A 6-unit card cage needs a side plate that ties its rails together and hangs it in a 19-inch rack. Two cages in each machine use the plate, on both hands, which makes 160 a year. The rails are 428 mm long, with M4 threads in their ends. From the rack's panel face and the cage's mid-height, these lie 13 and 162.2 mm back at heights of ±5.4 and ±127.9 mm; one cage has a centre rail, 168.2 mm back at mid-height, instead of those at ±5.4 mm. The backplane's rear terminals end 192 mm back. Rack screws (M6) stand 232.55 mm from the cage's centreline at ±95.25 mm. A full cage weighs about 8 kg, and pulling a card can take 150 N.

I make plate and rack ear from one sheet with a single fold, so no joint lies between the rails' end screws and the rack screws. 5052-H32 folds well at an inside radius equal to its 2.28 mm thickness.

The plate runs 200 mm back and so covers the backplane's terminals. It is 265.9 mm high, 0.8 mm less than six units, which leaves a gap to the next panel. The ear reaches 27.3 mm out from the rail ends, to the standard 482.6 mm overall width, and has two 10 × 7 mm slots for side play.

If one ear takes the whole 150 N, the lever from plate to screw is 16 mm. Spread over the ear's height, that bends it at about 11 MPa, so the sheet is ample.

All nine rail holes are cut in every plate. They are symmetrical about mid-height: one part fits both cages, and turned over it becomes the other hand.

The model, in CadQuery:

```python
"""Tall cage side."""

import cadquery as cq

PANEL = 2.28
CLEAR = {2: 2.4, 2.5: 2.9, 3: 3.4, 4: 4.5, 5: 5.5, 6: 7, 8: 9, 10: 11, 12: 14, 16: 18}  # clearance holes by thread
U = 44.45
RACK_W = 482.6
RACK_X = 465.1 / 2  # hole columns
RACK_SLOT = (10, 7)
RACK_GAP = 0.8  # between panels
EAR_SCREWS = {1: (-15.875, 15.875), 2: (-38.1, 38.1), 3: (-28.575, 28.575), 6: (-95.25, 95.25), 9: (-161.925, 161.925)}  # by height in units
CAGE_W = 428
CAGE_D = 200
ROW = 122.5 / 2  # screw rows of a 3 U tier
TIERS = {3: (0,), 6: (-1.5 * U, 1.5 * U)}
BACKPLANE_Y = 175.2
RAIL_PORT_Y = 13
CENTRE_PORT_Y = 7


def drill(d, depth, points):
    return cq.Workplane("YZ").pushPoints(points).circle(d / 2).extrude(depth)


def cage_ports(units):
    return [(y, tier + z) for y in (RAIL_PORT_Y, BACKPLANE_Y - RAIL_PORT_Y) for tier in TIERS[units] for z in (-ROW, ROW)]


def cage_side(units):
    """Right-hand side plate with its rack ear; turned over it is the left one."""
    ear = (RACK_W - CAGE_W) / 2
    side = (
        cq.Workplane("XY")
        .polyline([(0, CAGE_D), (0, -PANEL), (ear, -PANEL), (ear, 0), (PANEL, 0), (PANEL, CAGE_D)])
        .close()
        .extrude((units * U - RACK_GAP) / 2, both=True)
    )
    side = side.edges(cq.selectors.NearestToPointSelector((0, -PANEL, 0))).fillet(2 * PANEL)
    side = side.edges(cq.selectors.NearestToPointSelector((PANEL, 0, 0))).fillet(PANEL)
    slots = (
        cq.Workplane("XZ")
        .pushPoints([(RACK_X - CAGE_W / 2, z) for z in EAR_SCREWS[units]])
        .slot2D(*RACK_SLOT)
        .extrude(PANEL)
    )
    return side.cut(slots).cut(drill(CLEAR[4], PANEL, cage_ports(units)))


side = cage_side(6).cut(drill(CLEAR[4], PANEL, [(BACKPLANE_Y - CENTRE_PORT_Y, 0)]))

result = side
```
